Wanted: a cheap retainer that keeps a loose steel foot on the end of a valve adjuster while the arm is handled and running. Datum: the shoulder of the adjuster's steel cup, measured towards the valve.

Next to the shoulder the cup has a groove 8.3 mm across and 1.1 mm wide, then a nose 8.8 mm across up to 2.7 mm. The foot swivels about a point at 3.8 mm. It has a spherical flange of 4.3 mm radius there and a 6.8 mm shank that ends on the valve at 7.9 mm. It must lean at least 6 degrees each way.

When the adjuster shortens, the retainer follows it up to 1.5 mm into an 11 mm bore. It carries no valve load, only about 0.4 N of inertia. Oil reaches 130 °C. It should go on with one push; 200,000 a year.

One push and a low price suggest a snap-on moulding, here in PA6, conditioned in moist air before fitting so that it bends without cracking.

The sleeve is 10.2 mm outside, which enters the 11 mm bore, and 8.84 mm inside. Towards the valve its inside follows the foot's flange with 0.12 mm of room and closes to a 7.8 mm lip. The foot can lean about 10 degrees before its shank touches. The sleeve ends at 6.2 mm, 1.7 mm short of the valve, so it takes no load.

Two catches, 20 degrees long and 8.34 mm across, snap into the cup's groove. Two tapered slits, 3.2 mm long, lie midway between them, so the rim goes oval as the catches pass the nose. Catches this short and shallow also strip off the mould's core.

The weak spot is heat: plain PA6 lasts to about 100 °C, so 130 °C needs a heat-stabilised PA66.

The model, in CadQuery:

```python
"""Sleeve. A short catch midway between the slits, each side, snaps into the cup's neck as the rim goes oval; the lip keeps the foot.

The cup's shoulder, the datum, lies at z = -0.5, and the valve is towards -Z."""

import cadquery as cq
from math import acos, cos, radians, sin, sqrt, tan

DRAFT = 1.5
BREAK = 0.3
SHOULDER_Z = -0.5
NOSE_D = 8.8
NECK_D = 8.3
NECK_W = 1.1
HEAD_Z = -4.3
SLEEVE_D, SLEEVE_Z, SLEEVE_R, LIP_D = 10.2, -6.7, 1, 7.8
SLIT_W, SLIT_END, SLIT_L, SLIT_ANGLE = 1.6, 0.7, 3.2, -120
SLITS, SLEEVE_PLAY, CATCH_ARC = 2, 0.04, 20


def lean(height, angle=DRAFT):
    return height * tan(radians(angle))


r, inner, bead, lip = SLEEVE_D / 2, (NOSE_D + SLEEVE_PLAY) / 2, (NECK_D + SLEEVE_PLAY) / 2, LIP_D / 2
barb, foot_end = inner - bead, (r - lean(SHOULDER_Z - SLEEVE_Z, 1), SLEEVE_Z)
seat_mid = acos(lip / inner) / 2

sleeve = (
    cq.Workplane("XZ")
    .moveTo(inner, HEAD_Z)
    .threePointArc(
        (inner * cos(seat_mid), HEAD_Z - inner * sin(seat_mid)),
        (lip, HEAD_Z - sqrt(inner**2 - lip**2)),
    )
    .lineTo(lip, SLEEVE_Z)
    .lineTo(*foot_end)
    .lineTo(r, SHOULDER_Z)
    .lineTo(inner, SHOULDER_Z)
    .close()
    .revolve(360, (0, 0, 0), (0, 1, 0))
    .faces("<Z")
    .edges(cq.selectors.RadiusNthSelector(-1))
    .fillet(SLEEVE_R)
)

slit = (
    cq.Workplane("YZ")
    .polyline([
        (-SLIT_END / 2, SHOULDER_Z - SLIT_L),
        (SLIT_END / 2, SHOULDER_Z - SLIT_L),
        (SLIT_W / 2, SHOULDER_Z),
        (-SLIT_W / 2, SHOULDER_Z),
    ])
    .close()
    .extrude(SLEEVE_D)
    .edges("|X and <Z")
    .fillet(BREAK)
)

catch = (
    cq.Workplane("XZ")
    .polyline([
        (inner, SHOULDER_Z),
        (bead, SHOULDER_Z - barb),
        (bead, SHOULDER_Z - NECK_W + barb),
        (inner, SHOULDER_Z - NECK_W),
    ])
    .close()
    .revolve(CATCH_ARC, (0, 0, 0), (0, 1, 0))
)

for k in range(SLITS):
    slit_angle = SLIT_ANGLE + k * 360 / SLITS
    catch_angle = SLIT_ANGLE + (k + 0.5) * 360 / SLITS - CATCH_ARC / 2
    sleeve = sleeve.cut(slit.rotate((0, 0, 0), (0, 0, 1), slit_angle))
    sleeve = sleeve.union(catch.rotate((0, 0, 0), (0, 0, 1), catch_angle))

result = sleeve
```
